We need a plain bearing between a free-running polypropylene wheel and its fixed 8 mm stainless axle. It works flooded in chlorinated water with fine sand, unsealed and ungreased.

Datum: the inner end face of the wheel's hub. The hub is 12.9 mm long. Its bore is 11.9 mm at the datum and narrows to 11.65 mm at the outer end. A fixed boss, about 14.7 mm across, faces the hub 1.8 mm inward of the datum. The axle's 13 mm head has its underside 14.8 mm outward of the datum. The bearing must take the end thrust on both.

One wheel may carry the whole loaded machine out of the water, its basket still full of water, 51 N. Speed is up to 45 rpm. The bearing must stay in the hub when the wheel is taken off. 100,000 a year.

Acetal runs on stainless steel in water without grease, and 51 N over 8 × 16 mm is only 0.4 N/mm², so a moulded bush is enough.

It is 16 mm long in a space of 16.6 mm, which leaves 0.6 mm of end play. A 16 mm flange, 1.5 mm thick, sits against the hub's inner face and rubs on the fixed boss. The other end stands past the hub, so the axle's head rubs on acetal and not on the wheel.

The body is about 0.1 mm over the hub's bore and has the same taper, so it grips along its whole length. A barb stands 0.35 mm a side over the end of the bore and snaps out behind the hub.

The running bore is 8.2 mm in the middle, where the mould's two core pins meet, and about 8.35 mm at the ends. The hub's grip can close it by up to 0.1 mm, which still leaves at least 0.1 mm of play on the axle. Two small slides form the neck between flange and barb.

The model, in FreeCAD:

```python
"""Wheel bush, about the axle's axis; +z points outward, and the hub's inner end face, the datum, lies at z = -9.5."""

import math
import FreeCAD as App
import Part
from FreeCAD import Vector

PIN_DRAFT = 0.55
BUSH_D, BUSH_FROM, BUSH_TO, BUSH_FLANGE, BUSH_BARB, HUB_END = 12, -11, 5, 1.5, 0.3, 3.4
AXLE_D = 8


def turned(points):
    """A body of revolution about z through the points (r, z)."""
    profile = Part.makePolygon([Vector(r, 0, z) for r, z in points + points[:1]])
    return Part.Face(profile).revolve(Vector(0, 0, 0), Vector(0, 0, 1), 360)


def peg(d, z0, z1, draft):
    """d across at z0 and narrower toward z1."""
    tip = d / 2 - abs(z1 - z0) * slope(draft)
    return turned([(0, z0), (d / 2, z0), (tip, z1), (0, z1)])


def waisted(d, z0, z1, lead):
    """A bearing bore, d across in its middle, where the two core pins meet."""
    r = d / 2 + (z1 - z0) / 2 * slope(PIN_DRAFT)
    return turned([(0, z0), (r + lead, z0), (r, z0 + lead), (d / 2, (z0 + z1) / 2), (r, z1 - lead), (r + lead, z1), (0, z1)])


def slope(angle):
    return math.tan(math.radians(angle))


flange = BUSH_FROM + BUSH_FLANGE
bush = peg(BUSH_D + 4, BUSH_FROM, flange, 0).fuse(peg(BUSH_D, flange, HUB_END, PIN_DRAFT))
# Barb behind the end of the hub
r = BUSH_D / 2 - (HUB_END - flange) * slope(PIN_DRAFT)
bush = bush.fuse(turned([(0, HUB_END), (r + BUSH_BARB, HUB_END), (r + BUSH_BARB, HUB_END + 0.4), (r - 0.3, BUSH_TO), (0, BUSH_TO)]))
bush = bush.cut(waisted(AXLE_D + 0.2, BUSH_FROM, BUSH_TO, 0.4))

result = bush.removeSplitter()
Part.show(result)
```
